Fitters set a breaker's protection with a small screwdriver on six rotary switches, and each switch needs a dial that shows its position; that makes 360,000 dials a year. Heights are from the top of the switch body: the spindle is 2.5 mm in diameter with a flat 0.5 mm deep and stands 3.4 mm high, a panel with a 5.3 mm hole lies from 3.5 to 4.9 mm, and a clear lid closes the space at 6.7 mm. Neighbouring switches are 8.1 mm apart. The dial must stay in place when the breaker is turned over.

The dial is 5 mm in diameter and ends at 5.7 mm, so it stands 0.8 mm above the panel and 1 mm below the lid.

A 6.4 mm collar under the panel keeps it in. The collar stops at 3.3 mm, leaving 0.2 mm to turn freely, and there is 1.7 mm between neighbouring collars. No glue or screw is needed.

The bore matches the spindle's flat with 0.1 mm on the diameter, so dial and switch turn together. On top, a slot 0.9 mm wide and 0.8 mm deep takes the screwdriver, with 1.5 mm of material left below it. A triangular mark 0.3 mm deep shows the setting.

Polycarbonate is injection moulded with the gate at the foot, where the panel hides it.

The model, in CadQuery:

```python
"""Dial."""

import cadquery as cq

DRAFT = 0.5
FACE = 90.5
WALL = 3
CEILING = FACE - WALL
DIAL_D = 5
PANEL_T = 1.4
BOARD_Z = 77
BOARD_T = 1.6
BOARD_TOP = BOARD_Z + BOARD_T
SWITCH_H, SPINDLE_D, SPINDLE_H = 4, 2.5, 3.4


def drafted(d, start, end):
    """Extrudes a disc that narrows from start to end, as a mould needs it."""
    return cq.Workplane("XY", origin=(0, 0, start)).circle(d / 2).extrude(end - start, taper=DRAFT)


def spindle(d):
    flat = (
        cq.Workplane("XY", origin=(0, d / 2 - 0.5, 0))
        .box(2 * d, d, SPINDLE_H, centered=(True, False, False))
    )
    return cq.Workplane("XY").circle(d / 2).extrude(SPINDLE_H).cut(flat)


top = CEILING + 0.8 - BOARD_TOP - SWITCH_H
slot = cq.Workplane("XY", origin=(0, 0, top)).rect(3.8, 0.9).extrude(-0.8)
pointer = (
    cq.Workplane("XY", origin=(0, 0, top))
    .polyline([(-0.9, 1), (0.9, 1), (0, 2)])
    .close()
    .extrude(-0.3)
)

dial = (
    drafted(DIAL_D, 0.4, top)
    .union(drafted(DIAL_D + 1.4, 0.4, top - PANEL_T - 1))  # collar, captive under the panel
    .cut(spindle(SPINDLE_D + 0.1))
    .cut(slot)
    .cut(pointer)
)

result = dial
```
